- Keeps two orders apart in one compartment of a delivery robot. Staff take it out by hand for a large parcel.
- Datum: z from the deck, y from the axle, to the rear. The compartment's floor is at z = 6.5, its back wall at y = 170, with a 12 mm radius between them. The ceiling falls to z = 299 at the back. Ahead of y = -119 the door motors' cover hangs lower, down to z = 295.5.
- Guide ribs on the floor and on the back wall leave 4.4 mm between them at their feet.
- A lamp on the back wall fills z = 254 to 270 and stands out to y = 161. It shines UV-C on everything inside.
- The shut doors come to about y = -244 at the top.
- 10 kg of goods lean on it with about 12 N when a 7 degree ramp is taken askew.
- 3,000 a year.

A flat plate does this job, so it needs no mould: I mill it from 4 mm ASA sheet with a 6 mm cutter. A laser would melt and char the edges, and ASA gives off hydrogen cyanide when it burns. ASA stands sunlight well; the lamp's UV-C is harsher and yellows the surface in time, but hardly reaches into the 4 mm. Four millimetres slide in the guides with 0.2 mm a side.

It has no fastener. It slides in from the front, and the doors, once shut, keep it there. For that it runs from y = -238 to 169, a few millimetres short of the doors and 1 mm short of the back wall.

The outline follows what stands in its way. The lower rear corner is cut off by 11 mm for the floor's radius. The upper rear corner is notched from z = 248 up and back from y = 155, which leaves 6 mm round the lamp; the 3 mm radius that the cutter leaves in the inner corner takes nothing from that. The top stops at z = 291, 4.5 mm under the door motors' cover and 8 mm under the low end of the ceiling. Near the front edge an upright slot, 70 x 22 mm, takes the fingers.

CAD program (CadQuery, mm):

```python
"""Divider. It slides out between the compartment's guide ribs; the shut doors keep it in.

Drawn lying flat: x here is the brief's y, y here is its z, and the thickness is centred on z = 0.
"""

import cadquery as cq

PAD = (30, 250, 4)
CABIN_BACK = 170
LINER_WALL = 2.5
CABIN_FLOOR = PAD[2] + LINER_WALL
UV_Z = 262
DIVIDER_T = 4
DIVIDER_FRONT = -238
LINK_TOP = 283

front, back, top = DIVIDER_FRONT, CABIN_BACK - 1, LINK_TOP + 8
divider = (
    cq.Workplane("XY")
    .polyline([(front, CABIN_FLOOR), (back - 11, CABIN_FLOOR), (back, CABIN_FLOOR + 11), (back, UV_Z - 14),
               (back - 14, UV_Z - 14), (back - 14, top), (front, top)])
    .close()
    .moveTo(-195, 150)
    .slot2D(70, 22, 90)  # hand hold
    .extrude(DIVIDER_T / 2, both=True)
)

result = divider
```
